A tracked robot needs a small anchor with an M10 thread, used in two places on its painted, welded steel hull. On each 8 mm hull side it backs the jack screw that tightens a rubber track: the screw runs parallel to the side with its axis 12 mm off the face, has a 16 mm hexagon head and lock nut, and pushes with up to 3.2 kN when the track pulls hardest. The slide that it pushes lies on the same face, and comes within 2 mm of the anchor when the track is slackened. On the hull's 8 mm top rim two more hold the deck's M10 hinge screws, also 12 mm above the surface, with about 1.5 kN each while the deck is swung up, and a 20 mm round eye turns on each screw, flat against the anchor; the deck's gasket begins on the rim 22 mm behind the screw's axis. That makes 80 a year.

Both places ask for an M10 thread 12 mm above a steel surface, so one part serves all four positions. I laser-cut it from 15 mm mild steel, which welds straight to the hull, and tap it through in a jig.

The 15 mm thickness gives one and a half diameters of thread. It also makes the foot: 3.2 kN at 12 mm is 38 Nm on a section 36 wide and 15 thick, or 28 MPa. The lug is 23 mm high, which leaves 6 mm of steel over the thread and 7 mm under it. The 36 mm width leaves 13 mm on each side, well away from the weld. The two upper corners are rounded to 6 mm; the lower ones stay square, so the weld has a full edge at both ends. It can't run all round: the lock nut's corners come within 2.8 mm of the hull and the hinge's eye within 2 mm, so a fillet under them would hold them off the lug. A 5 mm fillet therefore runs along both 15 mm ends and 8 mm round the corners, onto the face where nut or eye bears. The 20 mm between stays bare, and so does the whole opposite face, which the slide nearly meets. The jack screw's 38 Nm then puts about 100 MPa on the weld, half of what it may carry in mild steel. On the rim the end toward the deck, with its corner, gets only a 3 mm fillet, because the gasket begins 4 mm from the lug. The hinge's 1.5 kN acts in the eye, 13.5 mm from the lug's middle; that is 20 Nm, and would leave even a 3 mm weld at both ends below 100 MPa.

The model, in FreeCAD:

```python
"""Jack lug."""

import math

import FreeCAD as App
import Part
from FreeCAD import Vector

JACK_T = 15


def outline(width, depth, radius):
    """A face on the XY plane, its two far corners rounded."""
    x = width / 2
    k = radius * (1 - math.sqrt(0.5))
    a = Vector(-x, 0, 0)
    b = Vector(x, 0, 0)
    c = Vector(x, depth - radius, 0)
    d = Vector(x - radius, depth, 0)
    e = Vector(-x + radius, depth, 0)
    f = Vector(-x, depth - radius, 0)
    edges = [
        Part.LineSegment(a, b).toShape(),
        Part.LineSegment(b, c).toShape(),
        Part.Arc(c, Vector(x - k, depth - k, 0), d).toShape(),
        Part.LineSegment(d, e).toShape(),
        Part.Arc(e, Vector(-x + k, depth - k, 0), f).toShape(),
        Part.LineSegment(f, a).toShape(),
    ]
    return Part.Face(Part.Wire(edges))


def tap(m, depth, points):
    """Tapped holes, drawn at their major diameter."""
    return [Part.makeCylinder(m / 2, depth, Vector(*p) - Vector(0, 0, depth)) for p in points]


def make_jack_lug():
    """Takes a belt's jack screw; two more are the deck's hinge lugs."""
    lug = outline(36, 23, 6).extrude(Vector(0, 0, JACK_T))
    return lug.cut(tap(10, JACK_T, [(0, 12, JACK_T)]))


result = make_jack_lug()
Part.show(result)
```
